- Two drums hang from the top of a post, one on each side. Their weight swings their lower walls inward, and this part stops them.
- Datum: the post's axis. The post is 22 mm across.
- The shells are upright cylinders with radii of 176 mm (left) and 163.5 mm (right). Their nearest walls are 35 mm from the axis.
- Both walls are plain over a common band 26 mm high; above it are beads.
- Thrust: up to 670 N from one drum when somebody leans on it.
- The shells are chromed and ring when struck: no scratching, no buzz.
- 3,000 a year.

Chrome against anything hard would scratch and rattle, so this is EPDM rubber, hard grade, compression moulded. Each side is hollowed to its own shell's radius, so the thrust spreads over the whole face. At 100 mm from front to back and 18 mm high, that face is about 1,600 mm², and 670 N presses it with only 0.4 MPa on average. The 18 mm height also fits the 26 mm plain band.

A solid block would be heavy and slow to cure. I leave a 5 mm top and 5 mm outer walls, with a hub and crossed ribs. The top and the rib from side to side carry the push straight from shell to post; the other rib stiffens the front and back walls. The underside is open, so the mould needs no side cores.

The hole is 21.5 mm, half a millimetre under the post, so the bridge stays at its height by its own grip.

The part in CadQuery (millimetres):

```python
"""Bridge."""

import math

import cadquery as cq

LARGE_R, SMALL_R = 176, 163.5  # radii of the left and right shells
SHELL_X = 35
BRIDGE_H = 18
BRIDGE_DEEP = 100
BRIDGE_WALL = 5
BRIDGE_GRIP = 0.5
POST_D = 22


def bridge_plan(inset, height):
    y = BRIDGE_DEEP / 2 - inset
    left = -(SHELL_X + LARGE_R - math.sqrt((LARGE_R + inset) ** 2 - y**2))
    right = SHELL_X + SMALL_R - math.sqrt((SMALL_R + inset) ** 2 - y**2)
    plan = (
        cq.Workplane("XY")
        .moveTo(left, -y)
        .lineTo(right, -y)
        .threePointArc((SHELL_X - inset, 0), (right, y))
        .lineTo(left, y)
        .threePointArc((inset - SHELL_X, 0), (left, -y))
        .close()
        .extrude(height)
    )
    if inset:  # hub and ribs of the hollow underside
        plan = (
            plan.cut(cq.Workplane("XY").circle(POST_D / 2 + inset).extrude(height))
            .cut(cq.Workplane("XY").rect(4 * SHELL_X, inset).extrude(height))
            .cut(cq.Workplane("XY").rect(inset, BRIDGE_DEEP).extrude(height))
        )
    return plan.edges("|Z").fillet(2)


result = (
    bridge_plan(0, BRIDGE_H)
    .faces(">Z")
    .edges()
    .fillet(1.5)
    .cut(bridge_plan(BRIDGE_WALL, BRIDGE_H - BRIDGE_WALL))
    .faces("<Z")
    .workplane(origin=(0, 0, 0))
    .hole(POST_D - BRIDGE_GRIP)
)
```
